Between the shoulder motor of a painting robot and its hollow reducer we need a gear on the reducer's input hub. The datum is the hub's end face, positive away from the reducer. The hub is 104 mm outside with a 74 mm bore, and has six M6 threads, 12 mm deep, on an 89 mm circle. A 70 mm cable tube passes through the middle.

The motor's pinion has 30 teeth, module 2, 20°, at 140 mm centre distance; its teeth reach from −4 to +21 mm. The reducer's back is at −8 mm, and the gear room's floor at +28 mm. The pinion brings 28 N m continuously and about 70 N m at peak; the gear turns at up to 950 rpm in grease. 400 a year.

Centre distance and pinion fix the count: 2 × 140 / 2 − 30 = 110 teeth. At peak the tooth force is 70 / 0.030 = 2,330 N. On a 22 mm face that is about 120 MPa at the tooth root, easy for case-hardened 16MnCr5, and the hard flanks resist wear. The face lies wholly within the pinion's 25 mm.

The blank is turned, drilled and hobbed. A 3 mm deep recess, 104 mm across, centres the gear on the hub, and is ground after hardening so that the teeth run true. The 74 mm bore continues the hub's own and leaves 2 mm round the cable tube.

Away from the rim the gear is only a web, 12 mm thick over the hub and 15 mm outside it. The 7 mm hollow beside it saves weight and swallows the 6 mm screw heads. The rim outside the hollow is 11.5 mm thick below the teeth.

CAD program (FreeCAD, mm):

```python
"""Shoulder centre gear; z = 0 is its face toward the reducer, at -3 mm from the hub's end face, and z points away from the reducer."""

import FreeCAD as App
import Part
from FreeCAD import Vector
from math import atan2, cos, degrees, pi, radians, sin, sqrt, tan

LEAD_IN = 0.5
CLEARANCE = {6: 6.6}
MAIN_MODULE = 2
BACKLASH = {MAIN_MODULE: 0.1}  # comes off each tooth's thickness
INPUT_D = 104
INPUT_BORE = 74
INPUT_CIRCLE = 89
INPUT_BOLTS = 6
CENTRE_GEAR_W, CENTRE_GEAR_RECESS, CENTRE_GEAR_WEB = 22, 3, 12


def polar(radius, angle, z=0):
    return Vector(radius * cos(radians(angle)), radius * sin(radians(angle)), z)


def circle_of(d, count, z=0, first=None):
    """Places on a bolt circle; it straddles the x axis unless the first angle is given."""
    first = 180 / count if first is None else first
    return [polar(d / 2, first + 360 * k / count, z) for k in range(count)]


def tooth_half_angle(teeth, module, radius):
    """Half a tooth's thickness at that radius, in radians: a 20 degree involute, less backlash."""
    pressure = radians(20)
    base = teeth * module / 2 * cos(pressure)
    roll = sqrt(max(radius / base, 1) ** 2 - 1)
    return (pi / 2 - BACKLASH[module] / module) / teeth + tan(pressure) - pressure - roll + atan2(roll, 1)


def toothed_face(teeth, module):
    """The outline of a spur gear that has a tooth on its x axis."""
    pitch_r, step = teeth * module / 2, 360 / teeth
    root, tip = pitch_r - 1.25 * module, pitch_r + module
    flank = [(r, degrees(tooth_half_angle(teeth, module, r))) for r in (root, 0.6 * root + 0.4 * tip, tip)]
    foot, crest = flank[0][1], flank[2][1]
    edges = []
    for k in range(teeth):
        middle = k * step
        rising = [polar(r, middle - angle) for r, angle in flank]
        falling = [polar(r, middle + angle) for r, angle in reversed(flank)]
        edges += [
            Part.Arc(*rising).toShape(),
            Part.LineSegment(polar(tip, middle - crest), polar(tip, middle + crest)).toShape(),
            Part.Arc(*falling).toShape(),
            Part.LineSegment(polar(root, middle + foot), polar(root, middle + step - foot)).toShape(),
        ]
    return Part.Face(Part.Wire(edges))


teeth = 110

web = CENTRE_GEAR_RECESS + CENTRE_GEAR_WEB
gear = toothed_face(teeth, MAIN_MODULE).extrude(Vector(0, 0, CENTRE_GEAR_W))

# The stepped bore, each edge with a lead-in
recess_r, bore_r, rim_r = INPUT_D / 2, INPUT_BORE / 2, MAIN_MODULE * (teeth - 14) / 2
section = [
    (0, 0),
    (recess_r + LEAD_IN, 0),
    (recess_r, LEAD_IN),
    (recess_r, CENTRE_GEAR_RECESS),
    (bore_r + LEAD_IN, CENTRE_GEAR_RECESS),
    (bore_r, CENTRE_GEAR_RECESS + LEAD_IN),
    (bore_r, web - LEAD_IN),
    (bore_r + LEAD_IN, web),
    (rim_r, web),
    (rim_r, CENTRE_GEAR_W - LEAD_IN),
    (rim_r + LEAD_IN, CENTRE_GEAR_W),
    (0, CENTRE_GEAR_W),
    (0, 0),
]
profile = Part.Face(Part.makePolygon([Vector(r, 0, z) for r, z in section]))
gear = gear.cut(profile.revolve(Vector(0, 0, 0), Vector(0, 0, 1), 360))

for place in circle_of(INPUT_CIRCLE, INPUT_BOLTS):
    gear = gear.cut(Part.makeCylinder(CLEARANCE[6] / 2, CENTRE_GEAR_W, place))

result = gear
Part.show(result)
```
